A cabinet drawer runs on ball-bearing slides. Design its side wall, if possible as one piece for left and right.

1. The slide's rail is 350 long and 29.8 high, and lies flat on the outer face, centred on the wall's length and 53.5 above its lower edge. Its holes are 35, 175 and 315 from the front end, for 4 x 12 screws through 1.2 mm of steel.
2. Two end walls, 13 thick and 107 high, stand between the sides, flush with their ends. The outside length is 369.
3. A 6 mm bottom panel has its underside 12 above the lower edge.
4. The drawer weighs 13.5 kg loaded, shared by two sides.
5. The screws must not come through inside.

Needed: 4,000 a year.

The slide's holes lie evenly about its middle, so a side that is the same towards both ends fits left and right. Everything here is placed to keep that.

The wall is acacia, 369 x 107 x 13. The slide screws reach 10.8 mm into it, in pilot holes 11.3 deep, so 13 mm is enough to keep their points hidden.

A groove for the bottom, 6 deep and 6.2 wide, runs from end to end, 12 above the lower edge. It leaves 7 mm of wood outside it, and the slide's screws pass well above.

At each end two 6 mm dowel holes, 32 and 92 up, meet the middle of the end wall's thickness. They are 8 deep, so they too stay inside the wall.

It is sawn, grooved and bored; the slide's pilots are drilled in a jig.

The part in CadQuery (millimetres):

```python
"""Drawer side."""

import cadquery as cq

FIT = 0.2
TONGUE_T = 6
GROOVE_W = TONGUE_T + FIT
PILOT, SCREW_ROOM = 0.7, 0.5  # pilot hole as a share of the screw; room round a screw and under its tip
SMALL_DOWEL = (6, 25, 8)
SLIDE_SCREW = (4, 12)
SLIDE_L = 350
SLIDE_T = 1.2
SLIDE_DX = (35, 175, 315)
BOX_L = 369
BOX_H = 107
BOX_T = 13
BOTTOM_Z = 12
BOTTOM_IN = 6
BOX_DOWEL_Z = (32, 92)


def about(size, middle=0):
    return middle - size / 2, middle + size / 2


def drawer_wall(length):
    """y = 0 is the inner face, grooved for the bottom."""
    board = cq.Workplane(origin=(0, -BOX_T, 0)).box(length, BOX_T, BOX_H, centered=(True, False, False))
    groove = cq.Workplane(origin=(0, -BOTTOM_IN, BOTTOM_Z)).box(
        length, BOTTOM_IN, GROOVE_W, centered=(True, False, False)
    )
    return board.cut(groove)


wall = (
    drawer_wall(BOX_L)
    .copyWorkplane(cq.Workplane("ZX"))
    .pushPoints([(z, x) for x in about(BOX_L - BOX_T) for z in BOX_DOWEL_Z])
    .hole(SMALL_DOWEL[0], SMALL_DOWEL[2])
    .copyWorkplane(cq.Workplane("XZ", origin=(0, -BOX_T, 0)))
    .pushPoints([(x - SLIDE_L / 2, BOX_H / 2) for x in SLIDE_DX])
    .hole(round(PILOT * SLIDE_SCREW[0], 1), SLIDE_SCREW[1] - SLIDE_T + SCREW_ROOM)
)

result = wall
```
